This part is the body of a servo motor. It holds the stator core, joins the two end shields and sheds the heat. Datum: its front end and the shaft axis; angles run counter-clockwise from the right, seen from the rear.

- Core: steel, Ø122.14 to 122.25, 108 long, starting at 24 mm. Hold 30 N·m with housing at 110 °C and core at 112 °C.
- Shields: faces 165 ±0.1 apart; spigots Ø120.96 front and Ø121.96 rear, 7.5 long; four M6 screws each on Ø136, at 59° and every 90°.
- Top: terminal pedestal centred at 143 mm, with M3 screws ±4.5 along and ±12 across; grommet Ø14 at 149.5; M4 earth screw at 136, 2.5 to the right; a label 31 × 39.
- Stay within 130 × 130, and clear Ø13 bolt heads on Ø145 at the corners.
- Shed about 180 W to still air at 40 °C, amid coolant splash.
- 10,000 a year.

The section is the same from end to end, so I extrude it in 6063, saw it, then bore, tap and paint it.

The core is held by shrinkage alone. A bore of Ø122, 0 to 0.04 under, is at least 0.14 tight when cold. At 110 °C the aluminium outgrows the steel by 0.122, which leaves 0.018. Over a wall of 3 mm that grips with about 150 N·m. The front 24 mm is bored to Ø121, and the step stops the core.

Grooves 2.5 wide enlarge the cooling surface. Their depth follows the bore, up to 4.5, so about 3 mm of wall or more remains behind them. Those over the M6 threads are only 1.3 deep. The top stays flat for 20 mm each side of the middle, for the label and the pedestal's gasket.

The housing alone does not shed 180 W to still air, and 130 × 130 leaves no room round the bore for fins that would. At 110 °C its outside, 0.083 m² measured across the grooves, gives off about 15 W/m²K × 0.083 m² × 70 K = 87 W, and the grooves' flanks add 25 W at the very most. The other 93 W, or 68 W at the very least, must leave through the front shield. I therefore rate the motor on a painted aluminium plate of at least 400 × 400 × 20, as is usual for servo motors, or on a metal machine frame that cools as well. The plate's two sides, 0.30 m² without the motor's seat, shed 93 W at about 11 W/m²K when they are 28 K above the air. Of the 42 K that remain up to 110 °C, the way along the housing takes about 13 K, and the shield with its two joints about 20 K. I ask the lead engineer to put this mounting in the motor's data sheet: on a poorer one, the motor must run below its rated torque.

The corners are set back to 64 mm from the axis, which clears the bolt heads at 72.5. The M6 holes are blind, threaded 16.5 deep.

CAD program (CadQuery, mm):

```python
"""Housing."""

from math import cos, radians, sin, sqrt, tan
import cadquery as cq

FRAME = 130
HALF = FRAME / 2
FLANGE_T = 14
HOUSING_L = 165
FACE_HALF, RECESS = 42, 48.5
SCREW_ANGLE = 59
SHIELD_SCREW_R = 68
PITCH = {3: 0.5, 4: 0.7, 6: 1}
LEAD_IN = 0.5
TUBE_R = 64
GROOVE_W, GROOVE_PITCH, GROOVE_DEEP, GROOVE_SHALLOW = 2.5, 4.65, 4.5, 1.3  # depths
GROOVES = [first + way * GROOVE_PITCH * k for first, way in ((3, 1), (-5, -1)) for k in range(8)]
TOP_FLAT_HALF = 20
FLUTES, FLUTE_W, FLUTE_DEPTH = (53, 57, 61), 2, 0.8
FRONT_REGISTER = 121
SHIELD_THREAD, SHIELD_DRILL = 16.5, 20
LEAD_HOLE_X = 163.5
LEAD_HOLE = 14
EARTH_X, EARTH_Y = 150, 2.5
POWER_X = 157
PEDESTAL_SCREWS = (9, 24)
STACK_X = 38
STATOR_D = 122


def polar(r, angle):
    return r * cos(radians(angle)), r * sin(radians(angle))


def slope(angle):
    return tan(radians(angle))


def four(r, angle):
    return [polar(r, angle + 90 * k) for k in range(4)]


SHIELD_SCREWS = four(SHIELD_SCREW_R, SCREW_ANGLE)


def turned(points):
    """A solid of revolution about z, through (r, z)."""
    return cq.Workplane("XZ").polyline(points).close().revolve(360, (0, 0), (0, 1))


def recessed_square(half, face_half, recess, corner):
    """A square bar whose corners are set back to clear the mounting bolts."""
    points = [(half, -face_half), (half, face_half), (recess, face_half), (face_half, recess)]
    for _ in range(3):
        points += [(-y, x) for x, y in points[-4:]]
    return cq.Workplane("XY").polyline(points).close().extrude(HOUSING_L).edges("|Z").fillet(corner)


def tapped_hole(d, thread, drill):
    """A blind tapped hole that runs from z = 0 downward, with the drill's point."""
    r = (d - PITCH[d]) / 2
    return turned([(0, 0), (0, -drill - r * slope(20)), (r, -drill), (r, -thread), (d / 2, -thread), (d / 2, 0)])


def groove(width, depth):
    """A groove into a face at y = 0, with a round root and round lips."""
    lip = 0.35
    root = 0.4 if depth < 2 else 1
    return (
        cq.Workplane("XY")
        .moveTo(0, -depth)
        .lineTo(width / 2 - root, -depth)
        .tangentArcPoint((root, root))
        .lineTo(width / 2, -lip)
        .tangentArcPoint((lip, lip))
        .lineTo(width / 2 + lip, 1)
        .lineTo(0, 1)
        .mirrorY()
        .extrude(HOUSING_L)
        .val()
    )


def finned_bar():
    """The finned outside of the extrusion. The pattern repeats each quarter turn; the top keeps a flat."""
    cuts = [
        groove(FLUTE_W, FLUTE_DEPTH).moved(cq.Location((way * FACE_HALF, y, 0), (0, 0, 1), -90 * way))
        for y in FLUTES
        for way in (1, -1)
    ]
    for s in GROOVES:
        over_screw = abs(s - SHIELD_SCREWS[0][0]) < GROOVE_PITCH
        depth = GROOVE_SHALLOW if over_screw else min(HALF - sqrt(TUBE_R**2 - s**2), GROOVE_DEEP)
        cuts.append(groove(GROOVE_W, depth).moved(cq.Location((s, HALF, 0))))
    all_round = [
        cut.moved(cq.Location((0, 0, 0), (0, 0, 1), 90 * side))
        for side in range(4)
        for cut in cuts
        if side or abs(cut.Center().x) > TOP_FLAT_HALF
    ]
    return recessed_square(HALF, FACE_HALF, RECESS, 1).cut(cq.Compound.makeCompound(all_round))


def housing_bore_line():
    """From the rear end to the front: the stator's seat, its shoulder and the front register."""
    seat, register, shoulder = STATOR_D / 2, FRONT_REGISTER / 2, STACK_X - FLANGE_T
    return [(seat + LEAD_IN, HOUSING_L), (seat, HOUSING_L - 1.6), (seat, shoulder), (register, shoulder), (register, 1.6), (register + LEAD_IN, 0)]


housing = finned_bar().cut(turned([(0, 0), (0, HOUSING_L), *housing_bore_line()]))

rear_hole = tapped_hole(6, SHIELD_THREAD, SHIELD_DRILL)
front_hole = rear_hole.rotate((0, 0, 0), (1, 0, 0), 180)
for x, y in SHIELD_SCREWS:
    housing = housing.cut(rear_hole.translate((x, y, HOUSING_L))).cut(front_hole.translate((x, y, 0)))

# Way for the leads, threads for the pedestal and for the earth screw
top_holes = (
    cq.Workplane("ZX", origin=(0, HALF, 0))
    .moveTo(LEAD_HOLE_X - FLANGE_T, 0)
    .circle(LEAD_HOLE / 2)
    .moveTo(POWER_X - FLANGE_T, 0)
    .rect(*PEDESTAL_SCREWS, forConstruction=True)
    .vertices()
    .circle(3 / 2)
    .moveTo(EARTH_X - FLANGE_T, EARTH_Y)
    .circle(4 / 2)
    .extrude(-10)
)

result = housing.cut(top_holes)
```
